A plywood wall carries the motor on the nose of a foam engine pod. Glued to the foam's front face alone, it could peel off. Two identical upright pieces per pod must root it in the foam; design that piece.

The datum is the wall's rear face and the motor's axis.
- The wall is 4 mm thick. Each slot in it is 3.2 mm wide and runs from 7 mm below the axis to 9 mm above, 22.5 mm out from the axis.
- The foam pod is 72 mm across at the front.
- It splits 8 mm below the axis; the part below comes off for service and can't be glued.
- A wing spar's cover strip starts 88 mm behind the wall.
- Right behind the wall, room for the motor's nuts is cut 6 mm deep into the foam, about 22 mm out to each side of the axis.
- Per pod: 20 N of thrust forward, 0.6 N m of torque.
- Four per plane, 4,000 a year.

What holds here is glued area in shear, so the piece is a flat blade, laser-cut from 3 mm plywood. It reaches 56 mm back into the foam and stands 28 mm high, from 13 mm below the motor's axis to 15 mm above. That leaves at least 6 mm of foam outside its corners, and stays well ahead of the spar's strip.

Only the part above the split is glued: up to 23 x 56 mm on two faces, or about 2,400 mm² after the room for the motor's nuts. Half the thrust, 10 N, is almost nothing on that. The torque adds 0.6 / 0.045 = 13 N up on one blade and down on the other.

A tab 16 mm long and 4 mm deep fills the wall's slot and ends flush with its front, clear of the motor mount. The blade's shoulders butt against the wall's rear face and set it square. The blade has no left or right and no top, so one shape serves all four places, either way up. For that it is even about its tab, not about the motor's axis. The slot's middle lies 1 mm above the axis, so a blade 30 mm high and even about the axis would stand 2 mm too high if it were put in upside down, and hardly anything on it would show the mistake. Taking 2 mm off the lower edge leaves a 6 mm shoulder above and below the tab. It costs no glued area, since that edge lies below the split.

The part in build123d (millimetres):

```python
"""Firewall cheek. Keys the firewall into the nacelle's foam.

x runs aft and y up. The wall's rear face is at x = -20, the motor's axis at y = 213.
"""

from build123d import *

PLY = 3
NACELLE = [(-20, 36, 177, 213, 249, 2, 2), (10, 36, 176, 212.5, 250, 2, 2), (55, 33.5, 177, 211.5, 247.5, 2, 2),
           (110, 25, 187, 210, 238.5, 2, 2), (160, 12.5, 200, 210, 227, 2, 2), (192, 3, 207, 210, 214, 2, 2)]
NACELLE_FRONT = NACELLE[0][0]
CHEEK_END = 36
CHEEK_Z = (200, 228)  # even about the tab, so that the blade fits either way up
CHEEK_TAB = (206, 222)
FIREWALL_T = 4


def outline(corners):
    """A sketch through corners (x, y) or (x, y, radius)."""
    with BuildSketch() as sketch:
        add(Face(Wire.make_polygon([c[:2] for c in corners])))
        for x, y, *radius in corners:
            if radius:
                fillet(sketch.vertices().sort_by_distance((x, y, 0))[0], radius[0])
    return sketch.sketch


def window(x0, x1, y0, y1, r=0):
    return outline([(x, y, r) if r else (x, y) for x, y in ((x0, y0), (x1, y0), (x1, y1), (x0, y1))])


with BuildPart() as cheek:
    with BuildSketch():
        add([window(NACELLE_FRONT, CHEEK_END, *CHEEK_Z), window(NACELLE_FRONT - FIREWALL_T, NACELLE_FRONT, *CHEEK_TAB)])
    extrude(amount=PLY)

result = cheek.part
```
